We need the piece that ties a ball nut to a machine slide. Take the slide's flat face as Z 0.

The nut's nose comes through to Z 0. It has an M42 x 1.5 thread up to Z 16.4, then an undercut, then a shoulder at Z 20: a 44 mm square with its corners turned to 52 mm. The joint is tightened to 300 Nm. A 4 x 16 spring pin, 21.5 mm from the axis, goes in from Z 0, partly in each piece.

The slide has two M10 threads 80 mm apart, level with the axis. They must line up with two opposite sides of the square, though the nose thread may start at any angle. Return tubes on those sides reach 31.8 mm from the axis, clamps included.

Thrust is 30 kN either way, with 172 Nm of torque. Stay within 110 mm across the bolts and 70 mm in height.

Two bolts 80 mm apart make this a beam with a large hole in its middle, so bending sets the thickness. I fill the whole 20 mm up to the shoulder. With 59 mm over the flats, 15 kN × 26.6 mm on 1,133 mm³ gives 352 MPa. Heat-treated 42CrMo4 yields at about 650 MPa.

The blank is turned from bar to 96 mm, bored and threaded, with 1 mm chamfers at the thread's mouths. It stays round until it has been torqued onto its own nut. Only then are the flats milled and the bolt and pin holes cut, so they line up wherever the thread ends. The price is that flange and nut become a numbered pair.

The 11 mm holes take M10 socket screws, whose 16 mm heads just pass the tubes. They leave 2.5 mm of steel at the outer edge. The pin hole is 16.5 mm deep, which lets the pin go in flush with the face.

The model, in CadQuery:

```python
"""Flange. Torqued home on its body as a round blank; flats, bolt holes and pin hole are cut after that, so they line up wherever the thread ends."""

import cadquery as cq

EDGE = 0.5
NOSE_D = 42
FLANGE_D, FLANGE_FLATS, FLANGE_T, FLANGE_CHAMFER = 96, 59, 20, 1
BOLT_SPACING, BOLT_HOLE_D = 80, 11  # ISO 273 clearance for M10 socket screws
PIN_D = 4
PIN_R = 21.5
PIN_HOLE_DEPTH = 16.5
PIN = (-PIN_R, 0)

flange = (
    cq.Workplane("XY")
    .circle(FLANGE_D / 2)
    .extrude(FLANGE_T)
    .edges("%CIRCLE")
    .chamfer(EDGE)
    .faces(">Z")
    .workplane(origin=(0, 0, 0))
    .hole(NOSE_D)
    .edges("%CIRCLE")
    .edges(cq.selectors.RadiusNthSelector(0))
    .chamfer(FLANGE_CHAMFER)
)
flange = flange.intersect(
    cq.Workplane("XY").box(FLANGE_D, FLANGE_FLATS, FLANGE_T, centered=(True, True, False))
)
flange = (
    flange.faces(">Z")
    .workplane(origin=(0, 0, 0))
    .pushPoints([(-BOLT_SPACING / 2, 0), (BOLT_SPACING / 2, 0)])
    .hole(BOLT_HOLE_D)
)
flange = flange.cut(
    cq.Workplane("XY").moveTo(*PIN).circle(PIN_D / 2).extrude(PIN_HOLE_DEPTH)
)

result = flange
```
